A robot's wrist block hangs from a level pivot between two side plates. This is the plate on the cable side. Sizes are from the pivot's axis, with the block ahead.
- A sleeve of 50 mm outside diameter must slide in it, so that a nut beyond can set the pivot bearings.
- The block is joined to its inner face from 135.5 to 284.5 mm ahead, from 35 mm below to 28 mm above.
- A cable clamp sits outside, 75 mm ahead, on two M5 screws 86 mm apart, one above the other.
- An M12 x 1 proximity switch looks inward, 51.8 mm ahead and 37.6 mm down.
- The tool's axis, 210 mm ahead, needs a visible zero mark.
- The plate carries 3.5 kN at the pivot while moving.
- 200 a year.

Every hole and joint lies within 45 mm of the pivot's level, so a plain bar shape with a round end is enough. It is laser-cut from 20 mm S355, 104 mm high. That height takes the clamp's screws, 43 mm above and below the axis, and leaves 8 mm of steel outside the switch's hole.

From the pivot to the block the plate is a cantilever: 3.5 kN × 135.5 mm = 474 N m, or 13 MPa. The thickness also gives the sliding sleeve a 19 mm guide, behind a 1 mm chamfer to lead it in.

The 50 mm bore is cut once the wrist is welded, in line with the pivot's other side; a sleeve that binds would spoil the bearings' setting. The M5 threads are blind, 10 mm deep. The zero mark is a 4 mm dimple in line with the tool's axis, 10 mm from the lower edge.

The part in FreeCAD (millimetres):

```python
"""Far cheek. The origin is on the pivot's axis, at the inner face; X points ahead, Y down and Z outward."""

import FreeCAD as App
import Part
from FreeCAD import Vector
from math import cos, radians, sin

FRONT_L, FRONT_A = 310, 37  # the lever on the other side plate; this plate ends level with it
TOOL_X = 210
MARK_D, MARK_DEPTH, MARK_EDGE = 4, 2, 10  # two dimples across each axis line up at its zero, within half a turn of the motor
PITCH = {3: 0.5, 4: 0.7, 5: 0.8, 6: 1, 8: 1.25, 10: 1.5, 12: 1.75, 16: 2}
LEAD = 1  # lead-in chamfer of seats
PIVOT_SEAL_BORE = 50
CLAMP_SCREWS = 86
GUARD_R = 64
GUARD_A = 36
GUARD_M = 12
LINK_T = 20
NOSE_R = 38
CHEEK_R = 52
CHEEK_CLAMP = 75


def polar(r, angle):
    return Vector(r * cos(radians(angle)), r * sin(radians(angle)), 0)


FRONT = polar(FRONT_L, FRONT_A)


def on_top(points, z):
    return [Vector(x, y, z) for x, y in points]


def holes(body, points, d):
    for p in points:
        body = body.cut(Part.makeCylinder(d / 2, LINK_T, p))
    return body


def sink(body, places, d, depth, lead=0):
    """A flat-bottomed bore, with its lead-in."""
    for p in places:
        body = body.cut(Part.makeCylinder(d / 2, depth, p - Vector(0, 0, depth)))
        if lead:
            body = body.cut(Part.makeCone(d / 2 - lead, d / 2 + lead, 2 * lead, p - Vector(0, 0, 2 * lead)))
    return body


def tapped(body, places, m, depth):
    """A blind thread; its core hole runs on for three pitches."""
    body = sink(body, places, m, depth)
    return sink(body, places, round(m - PITCH[m] + 0.04, 1), depth + 3 * PITCH[m])


def zero_mark(body, point):
    return sink(body, [point], MARK_D, MARK_DEPTH)


CLAMP_HOLES = [(0, b * CLAMP_SCREWS / 2) for b in (-1, 1)]
CAP_TAP = 10
CHEEK_L = FRONT.x + NOSE_R
CHEEK_CORNER = 8
CHEEK_CLAMP_HOLES = [(CHEEK_CLAMP, y) for _, y in CLAMP_HOLES]
GUARD_AT, CHEEK_MARK = polar(GUARD_R, GUARD_A), Vector(TOOL_X, CHEEK_R - MARK_EDGE, LINK_T)

x, y = CHEEK_L - CHEEK_CORNER, CHEEK_R - CHEEK_CORNER  # centres of the front corners
k = CHEEK_CORNER * cos(radians(45))
outline = Part.Wire([edge.toShape() for edge in (
    Part.LineSegment(Vector(0, -CHEEK_R, 0), Vector(x, -CHEEK_R, 0)),
    Part.Arc(Vector(x, -CHEEK_R, 0), Vector(x + k, -y - k, 0), Vector(CHEEK_L, -y, 0)),
    Part.LineSegment(Vector(CHEEK_L, -y, 0), Vector(CHEEK_L, y, 0)),
    Part.Arc(Vector(CHEEK_L, y, 0), Vector(x + k, y + k, 0), Vector(x, CHEEK_R, 0)),
    Part.LineSegment(Vector(x, CHEEK_R, 0), Vector(0, CHEEK_R, 0)),
    Part.Arc(Vector(0, CHEEK_R, 0), Vector(-CHEEK_R, 0, 0), Vector(0, -CHEEK_R, 0)),
)])
cheek = Part.Face(outline).extrude(Vector(0, 0, LINK_T))
cheek = sink(cheek, [Vector(0, 0, LINK_T)], PIVOT_SEAL_BORE, LINK_T, LEAD)
cheek = tapped(cheek, on_top(CHEEK_CLAMP_HOLES, LINK_T), 5, CAP_TAP)
cheek = holes(cheek, [GUARD_AT], GUARD_M)
cheek = zero_mark(cheek, CHEEK_MARK)

result = cheek.removeSplitter()
Part.show(result)
```
